- Holds the inner ends of two screws that fix a servo to a sheet-metal channel. No spanner reaches in there.
- The servo's ear, 2.5 mm thick, lies outside the channel's 2 mm wall, and this piece lies inside it.
- The two M3 x 8 screws are 10 mm apart, on a line across the ear.
- The servo's body passes through the wall. Its flank is parallel to that line and 4 mm from it.
- The servo stalls at 3 N m. Its two pairs of screws are 48 mm apart, so each pair resists 63 N.
- The craft vibrates in flight. The screws go in with medium thread locker, so plain threads will do.
- Two are used on each drone, 200 a year.

Loose nuts would spin, with no room for a spanner to hold them. One small plate with both threads can't turn, since each screw holds it for the other.

The servo's flank is 4 mm from the screws' line, so the plate is 7 mm wide and clears it by 0.5 mm. That leaves 2 mm of metal beside each thread. It is 18 mm long with 2 mm corners.

Ear and wall take 4.5 mm of the 8 mm screw, and 3.5 mm is left for the thread. A 4 mm plate uses all of that, seven turns, and the screw doesn't come out at the back. I choose 7075 because the engagement is short and a dealer may undo the screws several times; 63 N on a pair is little for it.

The outline is laser cut, and the M3 holes are drilled and tapped in a jig.

CAD program (CadQuery, mm):

```python
"""Nut plate. Takes two of the servo's screws, where no spanner has room."""

import cadquery as cq

SERVO_HOLES = (48, 10)


def pair(points):
    """Points on both sides of the centre plane."""
    return [(x, side * y) for x, y in points for side in (-1, 1)]


NUT_PLATE, NUT_HOLES = (7, 18, 4), pair([(0, SERVO_HOLES[1] / 2)])

result = (
    cq.Workplane("XY")
    .box(*NUT_PLATE, centered=(True, True, False))
    .edges("|Z")
    .fillet(2)
    .faces(">Z")
    .workplane(origin=(0, 0, 0))
    .pushPoints(NUT_HOLES)
    .hole(3)
)
```
